Two 4.5 mm power leads and a 2.5 mm signal lead run through the hollow fixed half of an arm hinge, and must be kept off metal edges while the arm swings through 115° and the leads slide by about 45 mm. The hinge's bore is 28 mm and 56 mm deep from its open face; an M5 bolt crosses it 36 mm in, and a 15 mm rubber bellows round the leads begins 6 mm in, has to be kept central there, and leaves through the face. It works on a spraying drone's arm that is folded every day, and 1,200 a year are wanted.

The bolt is the worst thing in the bore, as its thread would saw at sliding leads. The liner therefore carries a tube across its inside, with a 5.3 mm hole, that sheathes the bolt. The bolt in turn holds the liner in place.

That cross tube would block the core of a mould, so the piece is printed in nylon powder, which also slides well.

The outside is 27.6 mm, an easy fit in the bore, with a 1.2 mm wall. It starts 0.5 mm behind the face, so it can't hold the hinge open. Near the face it narrows to a 16 mm eye that keeps the bellows central. From the eye it flares to 24.6 mm, so that bellows and leads bend over a slope when the arm folds. On the inner side the eye ends in a flat shoulder.

A liner that ended just past the bolt, 43 mm in, would leave the bore's last 13 mm bare. There the leads come in from the arm's tube, which is 32 mm inside, and would slide over the metal rim of the 28 mm bore. The liner therefore reaches 58 mm in, 2 mm past that rim, with its inner edge rounded to 0.5 mm.

The eye alone wouldn't hold the bellows, which has 1 mm of play in it. The bellows' other end is fixed in the hinge's moving half, and folding takes the two ends from 50 to at least 77 mm apart, so it would slip out and leave the leads bare to the hinge's edges. The bellows' designer is therefore asked for a 20 mm collar, 2 mm thick, on its inner end. It is pushed through the eye before the leads are threaded, and catches on the flat shoulder, 6.5 mm in. A cone there would guide the wires, but it would also squeeze the collar back into the eye.

The model, in CadQuery:

```python
"""Fold liner. Lines the bore of the hinge's fixed half from 0.5 to 58 mm in and sheathes its cross bolt; the leads slide through its flared eye, which centres the bellows and holds it by its collar.
x = 0 is the hinge's open face, and the bore runs toward -x."""

import cadquery as cq

CLEAR = {3: 3.4, 4: 4.5, 5: 5.5}  # clearance holes, ISO 273
BASE_BORE = 28
SPIGOT_L = 40
BASE_BACK = -16
LINER_FROM = -58  # 2 past the bore's inner rim
LINER_WALL = 1.2
LINER_EYE = 16
LINER_EYE_L = 6
BASE_BOLT_X = BASE_BACK - SPIGOT_L / 2


d, face = BASE_BORE - 0.4, -0.5
profile = [(d - 2 * LINER_WALL, LINER_FROM), (d - 1, LINER_FROM), (d, LINER_FROM + 0.5), (d, face), (d - 3, face), (LINER_EYE + 2, face - 2.5), (LINER_EYE, face - 4.5), (LINER_EYE, face - LINER_EYE_L),
           (d - 2 * LINER_WALL, face - LINER_EYE_L)]  # (diameter, x); ends in the flat shoulder for the bellows' collar
blank = cq.Workplane("XY").polyline([(x, dia / 2) for dia, x in profile]).close().revolve(360, (0, 0, 0), (1, 0, 0))

bolt = cq.Workplane("XY", origin=(BASE_BOLT_X, 0, 0))
liner = (
    blank.faces("<X").edges(cq.selectors.RadiusNthSelector(0)).fillet(0.5)  # the inner edge, which the leads slide over
    .union(bolt.circle(CLEAR[5] / 2 + LINER_WALL).extrude((d - 1.2) / 2, both=True))
    .cut(bolt.circle(CLEAR[5] / 2 - 0.1).extrude(d, both=True))
)

result = liner
```
